In a spring-applied brake, three posts hold a fixed plate away from the magnet. Between them lie a sliding armature and a friction disc. Take the magnet's face as datum.

- Armature 3.8 ±0.02 mm and disc 5 ±0.02 mm thick; free gap 0.15 mm, and never outside 0.08 to 0.22 mm when new.
- Posts stand on a 74 mm circle, each clamped by an M4 screw through its middle.
- The armature slides along the posts in notches 7.1 mm wide, and rests its braking torque on them: 5.2 N m, in the worst case all on one post. The plate's own 5.2 N m also passes through the posts' clamped ends.
- Play in the notches: about 0.1 mm.
- Dry, inside a closed housing, with some lining dust.
- Yearly need: 18,000.

The length is a sum: 3.8 + 5 + 0.15 = 8.95 mm. Armature and disc already use ±0.04 mm of the gap's ±0.07 mm, so the post gets ±0.02 mm, zinc included: 5 to 8 µm on each end adds 0.010 to 0.016 mm, and the post is turned that much shorter. The new gap then lies between 0.09 and 0.21 mm.

A 7 mm outside leaves the wanted 0.1 mm in the notch. One post carrying the armature's whole torque sees 5.2 N m/0.037 m = 141 N. Over 7 × 3.8 mm that is about 5 MPa, so mild steel is ample and machinability decides: 11SMnPb30, turned and parted from bar, then zinc plated against rust. The M4 screw's clamp carries this load and the plate's share across the end faces.

The 4.2 mm bore passes the M4 screw with 0.1 mm of play to each side. The notch leaves the post only 0.05 mm to each side, so the screws are tightened with the armature in place, and it must still slide freely afterwards. The outer edges have 0.3 mm chamfers, so no burr there lifts the post off its faces or catches the armature. A burr on the bore's edge would also lift the post off the magnet, and the widest gap of 0.21 mm has only 0.01 mm to spare: the bore has a 0.2 mm chamfer at both ends. Each end face keeps a ring 0.9 mm wide to bear on.

CAD program (CadQuery, mm):

```python
"""Spacer."""

import cadquery as cq

AIR_GAP = 0.15
ARMATURE_T = 3.8
SPACER_D = 7
DISC_T = 5
SPACER_L = AIR_GAP + ARMATURE_T + DISC_T

SPACER_BORE = 4.2

spacer = (
    cq.Workplane("XY")
    .circle(SPACER_D / 2)
    .circle(SPACER_BORE / 2)
    .extrude(SPACER_L)
)
spacer = spacer.edges(cq.selectors.RadiusNthSelector(-1)).chamfer(0.3)
spacer = spacer.edges(cq.selectors.RadiusNthSelector(0)).chamfer(0.2)  # the bore's edges

result = spacer
```
